- The volume counter of a hand pipette is read through the side of its handle. This part covers the figures and keeps fingers and wipes off them.
- Datum: the centre of its seat in the handle. The recess is 10.2 x 27.6 mm, at least 1.12 mm deep in the middle and 0.6 at its long edges; up to 0.3 may stand proud.
- An opening of 6.4 x 25 mm goes through the seat. The wall there is 0.98 mm thick.
- Behind the wall is a gap of 0.87 mm, then the counter's mask. The mask has a pocket near each end of the opening: 5.5 mm wide, 8.7 to 12.9 mm from the centre, and free to 2.5 mm behind the seat.
- Fitted by hand from outside, without glue or welding, and it must not rattle.
- Wiped daily with 70% ethanol, at 5 to 40 °C.
- 100,000 a year.

Figures have to be read through it, so it is clear PC, injection moulded in a polished cavity.

The pane is 10 x 27.4 mm, which leaves 0.2 mm in the recess. It is 1.1 mm thick, with chamfered long edges, and stands at most 0.2 mm proud.

Without glue, it must hold itself. A leg at each short end goes through the opening: 5 mm wide, 1 mm thick and reaching 2.3 mm behind the seat, so that it fits the mask's pocket even when its end of the pane is pressed down by 0.15 mm. Each leg has a barb that stands out 0.45 mm. The barb's holding face slopes at 30° and starts 0.1 mm before the wall's inner face. It therefore bears on the wall's edge before it is fully out, and draws the pane onto its seat. A square barb would snap in only once the pane's end is pressed down far enough; a sloping one catches sooner and draws the end down.

Two slides in the mould free the barbs.

The legs are too short and thick to spring. A barb must give 0.35 mm to pass the wall, and under a flat pane its leg would be 1.4 mm long up to there: if the leg alone gave, 1.5 x 1 x 0.35 / 1.4² would be a strain of 27%, and PC bears about 4% once. On the way in a flat pane would bow and give most of it. Seated, though, a leg would still be bent by 0.07 mm or more, which is some 11%, and on a flat seat a flat pane can't give in its place.

So the pane is the spring on its seat too. Its underside is relieved by 0.15 mm wherever it lies more than 6 mm from the centre along its length, and the legs are carried up to meet it. The pane rests on the middle 12 mm of its long edges, and its ends are free to bend down. The steps of the relief lie over the mask's bars, clear of the figures.

While the barbs pass, 1.9 mm below the middle of the pane's thickness, each end tilts by 0.35 / 1.9 = 0.18 rad. Over a half-length of 12 mm that is a strain of 0.55 x 0.18 / 12 = 0.8%, and about 1% in the thinner ends. It takes some 20 N at each barb, which strains the leg by 6 x 20 x 1.5 / (5 x 1² x 2300) = 1.6%. The barbs then hold the pane's ends down by about 0.05 mm, at 0.55 x 0.05 / (6 x 6.4 + 6.4² / 3) = 0.05%.

Even so it stays slightly bent, and PC under stress can crack in ethanol, so this is to be tested. The test is to include the legs, as ethanol can creep to them through the slit of 0.1 mm under the ends.

CAD program (OpenSCAD, mm):

```openscad
// Window. Its seat lies on z = 0; the legs point into the handle.

$fn = 96;

DRAFT = 0.55;
WEDGE = 30;
BORE_D = 20;
LIP = 125.5;
WINDOW_Z = 45.5;
WINDOW = [6.4, 25];
PANE = [10, 27.4];
PANE_SEAT = 11.75;
LEG_HALF = 2.5;
LEG_LENGTH = 2.3;
PANE_HEIGHT = 1.1;
SEAT_HALF = 6;  // the pane rests on its middle only,
RELIEF = 0.15;  // and its ends stand clear, so that it can bow
PANE_DRAFT = 2;
CHAMFER = 0.4;
eps = 0.01;

// What draft adds to a diameter over this length.
function taper(length) = 2 * length * tan(DRAFT);

// From the axis to a flat of the handle's bore.
function bore_half(z) = (BORE_D + taper(LIP - z)) / 2;

leg = WINDOW[1] / 2 - 0.1;
barb = 0.45;
root = bore_half(WINDOW_Z) - PANE_SEAT + 0.1;
crest = root - barb * tan(WEDGE);

// Drafted section across the pane, its top corners chamfered.
module pane_section() {
    half = PANE[0] / 2;
    top = half - PANE_HEIGHT * tan(PANE_DRAFT);
    side = [top + CHAMFER * sin(PANE_DRAFT), PANE_HEIGHT - CHAMFER * cos(PANE_DRAFT)];
    polygon([
        [-half, 0], [half, 0],
        side, [top - CHAMFER, PANE_HEIGHT],
        [CHAMFER - top, PANE_HEIGHT], [-side[0], side[1]]
    ]);
}

// Drafted section along the pane, relieved under its ends.
module pane_length_section() {
    half = PANE[1] / 2;
    top = half - (PANE_HEIGHT - RELIEF) * tan(PANE_DRAFT);
    polygon([
        [-half, RELIEF], [-SEAT_HALF, RELIEF], [-SEAT_HALF, 0],
        [SEAT_HALF, 0], [SEAT_HALF, RELIEF], [half, RELIEF],
        [top, PANE_HEIGHT], [-top, PANE_HEIGHT]
    ]);
}

module pane() {
    intersection() {
        rotate([90, 0, 0])
            linear_extrude(PANE[1] + 2, center = true)
                pane_section();
        rotate([90, 0, 90])
            linear_extrude(PANE[0] + 2, center = true)
                pane_length_section();
    }
}

// the sloping barbs of its legs bear on the wall's edge, to draw it onto its seat
module leg() {
    rotate([90, 0, 90])
        linear_extrude(2 * LEG_HALF, center = true)
            polygon([
                [leg, RELIEF + eps], [leg - 1, RELIEF + eps],
                [leg - 1, -LEG_LENGTH], [leg - 0.2, -LEG_LENGTH],
                [leg + barb, crest - 0.25], [leg + barb, crest],
                [leg, root]
            ]);
}

union() {
    pane();
    for (side = [0, 1])
        mirror([0, side, 0])
            leg();
}
```
